The end of a small hydraulic housing, worn on the leg, has to be closed over a solenoid. The closure also guides a hand knob. Datum: the housing's end face, measured outward.
- End face: 26.4 mm square with 3 mm corner bevels; four M2.5 threads at ±9.2.
- Solenoid: 19 mm diameter, standing out 9. A disc spring, 18 across and 1.1 high when pressed, pushes it inward with 1,250 N and needs a seat.
- Knob stem: 4.94 mm diameter, with a 2 x 8 mm cross pin. A return spring, 6.4 across, pushes the knob outward.
- At rest the pin's centre is at 13.6. The wearer presses it 2.5 in, turns it 90 degrees and lets go; it must then stay 1.5 in. It must never rest between the two positions.
- Knob head: 16 mm diameter, its underside at 21.35 at rest.
- Must not catch on trousers. Sweat, rain. 300 a year.

I mill the cap from 7075, 19.5 mm long, with stepped bores on one axis: 19.2 for the solenoid, 18.2 for the disc spring, 16.5 for the cross pin, then a floor with a 5 mm hole for the stem. Four M2.5 screws share the spring's 1,250 N, 313 N each, or about 92 MPa.

The knob's two positions are two crossed V-grooves in that floor, one 1.5 mm shallower than the other. The return spring draws the pin into whichever it meets. The flanks are at 110 degrees and leave no land where they cross, so that the pin slides into one or the other. Beside the crest the deeper groove falls about 15 degrees, or 0.27, along the path of the pin's ends, 4 mm from the axis, and the return spring's end rubs too, 3 mm from it. So friction must stay below 0.27 x 4 / 7 = 0.15. Grease gives about 0.10; dry, the pin can stick there. With flanks at 120 degrees, and the floor 12.5 mm from the housing instead of 12.2, the groove would fall only about 10 degrees, or 0.18, and friction could reach only 0.18 x 4 / 7 = 0.10: the pin might stick even when greased. On the crest itself, within about 3 degrees, a round pin can still balance. Any two grooves have such a point, so the lead engineer must say whether the brief's "never" allows it. The grooves are greased at assembly and at every service, and each knob is tried by letting it go close to the crest. Pressed fully, the pin clears the floor by 0.1 mm, so the 6.65 mm from this floor to that of the knob's well is held within 0.05 mm.

The pin can only be fitted with the stem in place, so a 2.4 mm hole from the side lets it in. Left open, this hole would let sweat and rain reach the steel disc spring and wash out the grease. So once the pin is in, the outer 4 mm of the hole is wiped clean and filled with neutral silicone sealant, which gives off no acid and stays clear of the pin. The cap is anodised, 15 µm thick, as bare 7075 pits in sweat. This narrows the stem's hole by about 0.015 mm and leaves 0.045 mm of play, where only grease keeps water out. Outside, a shallow well lets the pressed knob dip in. The square section runs out into a cone of 25 mm at the tip, and the screw heads lie in scoops at the corners, 5 mm behind the tip, so that cloth slides over. The heads reach 15.3 mm from the axis, and at their tops the cone's radius is 15.4 mm. For this the scoops end 12 mm from the housing: at 15 mm, the heads' outer edges would stand about 1.3 mm out of the cone, where cloth can catch. M2.5 x 16 screws reach 4 mm into the housing's threads. The scoops' outer rims run out sharp in the cone, so the cap is tumbled before it is anodised.

The model, in CadQuery:

```python
"""Tail cap. Z = 0 is the housing's end face, and outward is -Z."""

import math
import cadquery as cq

BOND = 0.2
UNIT_BEVEL = 3
TAIL_W = 26.4
TAIL_CAP_L = 19.5
TAIL_SCREW, TAIL_HEAD_AT, TAIL_SCOOP, TAIL_TIP_D, TAIL_TIP_ANGLE = 9.2, -12, 5.5, 25, 30  # the screw heads lie inside the cone
COIL_D = 19
COIL_FROM = -9
COIL_SPRING, COIL_SPRING_H = (18, 9.2, 1), 1.1  # a disc spring to DIN 2093, 1.4 high when free, holds the solenoid on its seal against the oil
STEM_D = 5
KNOB_D = 16
KNOB_WELL = (KNOB_D + 0.6, 0.65)  # the pressed knob dips into the cap, 0.1 beyond the ridge between the grooves
BAYONET_AT = -13.6
BAYONET_D = 2
IN_NOTCH = 1.5
VEE_ROOM, VEE_FLOOR, VEE_ANGLE, VEE_L = 16.5, -12.2, 110, 8  # two greased grooves cross and leave no land between them for the pin to rest on
VEE_TIP = BAYONET_AT - BAYONET_D / 2 / math.sin(math.radians(VEE_ANGLE / 2))
SELECTOR_SPRING, SELECTOR_SEAT = dict(wire=0.45, outer=6.4, active_coils=2, free_length=8.4), -16.1


def turned_from(*profile):
    """A round piece about Z, from the (radius, height) corners of its half section."""
    return cq.Workplane("XZ").polyline(profile).close().revolve(360, (0, 0), (0, 1))


def bore(diameter, start, end, points=((0, 0),)):
    """The room of a hole along Z, at each of the points."""
    return (
        cq.Workplane("XY")
        .workplane(offset=start)
        .pushPoints(list(points))
        .circle(diameter / 2)
        .extrude(end - start)
    )


def tail_section():
    """Sketch across the tail: a square with bevelled corners."""
    return cq.Sketch().rect(TAIL_W, TAIL_W).vertices().chamfer(UNIT_BEVEL).reset()


TAIL_SCREWS = [(x * TAIL_SCREW, y * TAIL_SCREW) for x in (-1, 1) for y in (-1, 1)]


def vee_groove(angle, tip):
    """The room of a groove across the tail cap's floor, with the round ends that a pointed cutter leaves."""
    depth = VEE_FLOOR - tip
    width = 2 * depth * math.tan(math.radians(VEE_ANGLE / 2))
    return (
        cq.Workplane("XY")
        .workplane(offset=VEE_FLOOR)
        .slot2D(VEE_L + width, width, angle)
        .extrude(0.02 - depth, taper=VEE_ANGLE / 2)
    )


COIL_SPRING_AT = COIL_FROM - COIL_SPRING_H

end = -TAIL_CAP_L
cone = turned_from(
    (0, end),
    (TAIL_TIP_D / 2, end),
    (TAIL_TIP_D / 2 + TAIL_CAP_L * math.tan(math.radians(TAIL_TIP_ANGLE)), 0),
    (0, 0),
)
pin_way = (
    cq.Workplane("XZ", origin=(0, VEE_L / 2 + BOND, BAYONET_AT))
    .circle(BAYONET_D / 2 + BOND)
    .extrude(-TAIL_W)
)

cap = (
    cq.Workplane("XY")
    .placeSketch(tail_section())
    .extrude(end)
    .faces("<Z")
    .edges()
    .chamfer(UNIT_BEVEL)
    .intersect(cone)
    .cut(bore(COIL_D + 0.2, 0, COIL_FROM - 0.3))
    .cut(bore(COIL_SPRING[0] + 0.2, 0, COIL_SPRING_AT))
    .cut(bore(VEE_ROOM, 0, VEE_FLOOR))
    .cut(vee_groove(90, VEE_TIP))
    .cut(vee_groove(0, VEE_TIP + IN_NOTCH))
    .cut(bore(STEM_D, 0, end))
    .cut(bore(SELECTOR_SPRING["outer"] + 0.6, end, SELECTOR_SEAT))
    .cut(bore(KNOB_WELL[0], end, end + KNOB_WELL[1]))
    .cut(pin_way)  # the knob's cross pin is pressed in from +Y, the side toward the leg, and the hole is then sealed with silicone
    .cut(bore(2.7, 0, end, TAIL_SCREWS))
    .cut(bore(TAIL_SCOOP, end, TAIL_HEAD_AT, TAIL_SCREWS))
)

result = cap
```
